- Drives one rubber track of a slope mower; 600 a year.
- Track: 72 mm pitch, cord 9 mm outside its inner face; pockets 40 long, 24 wide, 16 deep.
- Torque 158 N m rated, 263 peak. Pull wanted: at least 1,400 N at rated torque, and as much speed as that allows.
- Datum: track's middle plane, outward positive.
- Shaft: diameter 25, key 8 x 7, ending at +24, with an M10 end bolt and a 36 mm washer.
- Inboard, a bearing's inner ring (40 outside) ends at -27. A 40 x 62 x 7 lip seal sits from -27 to -20 in a housing that ends at -20.
- Mud, grit, salt.

Ten teeth would put the cord at 115 mm radius and pull only 1,380 N. Nine put it at 103 mm: 158 / 0.103 = 1,530 N. So nine it is, on a rim of 94 mm radius.

Teeth, disc and hub in one piece suit a sand casting in ductile iron, parted at the middle plane with 2 degrees of draft. The teeth stay as cast. They are 20 mm wide in a 24 mm pocket and 13 mm high in 16 mm of depth. The full peak load at one tip bends its root with 33 N m, about 12 N/mm².

The hub is 58 mm in diameter at the middle plane. Its inner end is turned down to a 40 mm nose, 10 mm long, which the seal runs on and which stops against the bearing ring. The outer end lies at +25, 1 mm beyond the shaft, so the washer clamps the sprocket and not the shaft's end. The bore is 25 mm with a broached keyway.

CAD program (build123d, mm):

```python
"""Sprocket."""

import math
from functools import cache
from build123d import *

TEETH = 9
SPROCKET_R = 94
TOOTH_H = 13
SPROCKET_W = 20
DRAFT = 2
KEYED_D = 25
KEY_W = 8
KEYWAY_TO = 15.8
SPROCKET_HUB_D, SPROCKET_NOSE_D, SPROCKET_HUB = 58, 40, (-27, -17, 25)


def face_of(edges):
    face = Face(Wire(edges))
    return face if face.normal_at().Z > 0 else -face


def outline(corners):
    """A closed shape through corners (x, y) or (x, y, radius)."""
    points, ends = [Vector(c[0], c[1]) for c in corners], []
    for k, corner in enumerate(corners):
        p, r = points[k], corner[2] if len(corner) > 2 else 0
        a, b = (points[k - 1] - p).normalized(), (points[(k + 1) % len(points)] - p).normalized()
        half = math.acos(max(-1, min(1, a.dot(b)))) / 2
        ends.append((p + a * (r / math.tan(half)), p + (a + b).normalized() * (r / math.sin(half) - r), p + b * (r / math.tan(half))) if r else (p,))
    edges = []
    for here, following in zip(ends, ends[1:] + ends[:1]):
        if len(here) == 3:
            edges.append(Edge.make_three_point_arc(*here))
        if (following[0] - here[-1]).length > 1e-6:
            edges.append(Edge.make_line(here[-1], following[0]))
    return face_of(edges)


def profile(corners):
    """The half section of a turned piece, (radius, z) or (radius, z, chamfer), ready to revolve about Z."""
    points, cut = [Vector(c[0], c[1]) for c in corners], []
    for k, corner in enumerate(corners):
        p = points[k]
        near = (points[k - 1], points[(k + 1) % len(points)])
        cut += [p + (q - p).normalized() * corner[2] for q in near] if len(corner) > 2 else [p]
    return Plane.XZ * outline([(p.X, p.Y) for p in cut])


def keyway(to=KEYWAY_TO, width=KEY_W):
    return outline([(0, -width / 2), (to, -width / 2), (to, width / 2), (0, width / 2)])


def sprocket_casting(stock=0):
    """The sprocket as it leaves the sand, parted at z = 0; stock stands on the hub's ends."""
    tip, low, high = SPROCKET_R + TOOTH_H, SPROCKET_HUB[0] - stock, SPROCKET_HUB[2] + stock
    tooth = [(SPROCKET_R - 6, -17), (tip, -8, 4), (tip, 8, 4), (SPROCKET_R - 6, 17)]
    with BuildPart() as casting:
        with BuildSketch() as teeth:
            Circle(SPROCKET_R)
            with PolarLocations(0, TEETH):
                add(outline(tooth))
        with BuildSketch(mode=Mode.PRIVATE) as hub:
            Circle(SPROCKET_HUB_D / 2)
        for way, end in ((1, high), (-1, low)):
            extrude(teeth.sketch, amount=way * SPROCKET_W / 2, taper=DRAFT)
            extrude(hub.sketch, amount=end, taper=DRAFT)
        fillet(casting.edges().filter_by(lambda e: abs(abs((e @ 0).Z) - SPROCKET_W / 2) < 0.01 and math.hypot((e @ 0).X, (e @ 0).Y) < SPROCKET_HUB_D / 2), 3)
    return casting.part


@cache
def make_sprocket():
    low, shoulder, high = SPROCKET_HUB
    with BuildPart() as sprocket:
        add(sprocket_casting())
        revolve(profile([(SPROCKET_NOSE_D / 2 - 1, low), (SPROCKET_HUB_D, low), (SPROCKET_HUB_D, shoulder), (SPROCKET_NOSE_D / 2, shoulder), (SPROCKET_NOSE_D / 2, low + 1)]), Axis.Z, mode=Mode.SUBTRACT)
        revolve(profile([(0, low), (KEYED_D / 2 + 1, low), (KEYED_D / 2, low + 1), (KEYED_D / 2, high - 1), (KEYED_D / 2 + 1, high), (0, high)]), Axis.Z, mode=Mode.SUBTRACT)
        extrude(keyway(), amount=high - low, both=True, mode=Mode.SUBTRACT)
    return sprocket.part


result = make_sprocket()
```
